- Gripping surface on the inner side of a robot's finger bones. It holds plates, cloth and a sweeper's handle.
- Two to a finger and six fingers to a robot: 24 a year.
- It is bonded to one of two flat aluminium faces, both 28 mm wide. The end bone's face has solid metal behind it for 17.5 mm of its length.
- The other bone is a channel, with cheeks of 3.5 and 3.2 mm. A motor 20 mm wide lies between them, level with their edges, and the pad has to bridge it.
- A pad may be pressed with up to 120 N, and the grip counts on a friction of 0.6.
- Dry rooms, with some kitchen grease.

One flat pad can serve both bones if it fits the shorter face, so it is 15 mm long on the 17.5 mm that are solid. NBR grips and stands grease.

It is 27 mm wide, 0.5 mm in from each edge of the bone, so that cloth doesn't catch its rim and peel it. On the channel that still leaves about 3 mm of bond on each cheek, and the motor's face supports the middle.

The pad is 2 mm thick. At 120 N over 15 × 27 = 405 mm² the mean pressure is only 0.3 MPa. The friction of 0.6 is to be tested on wet and greasy plates.

Laser-cut sheet needs no tool for 24 pieces a year. The corners have a 2 mm radius.

The part in FreeCAD (millimetres):

```python
"""Finger pad."""

import FreeCAD as App
import Part
from FreeCAD import Vector

LINK_HALF = 14
PAD_T = 2
PAD_L = 15


def make_finger_pad():
    width = 2 * (LINK_HALF - 0.5)
    pad = Part.makeBox(PAD_L, width, PAD_T, Vector(-PAD_L / 2, -width / 2, 0))
    corners = [e for e in pad.Edges if e.BoundBox.ZLength > PAD_T / 2]
    return pad.makeFillet(2, corners)


result = make_finger_pad()
Part.show(result)
```
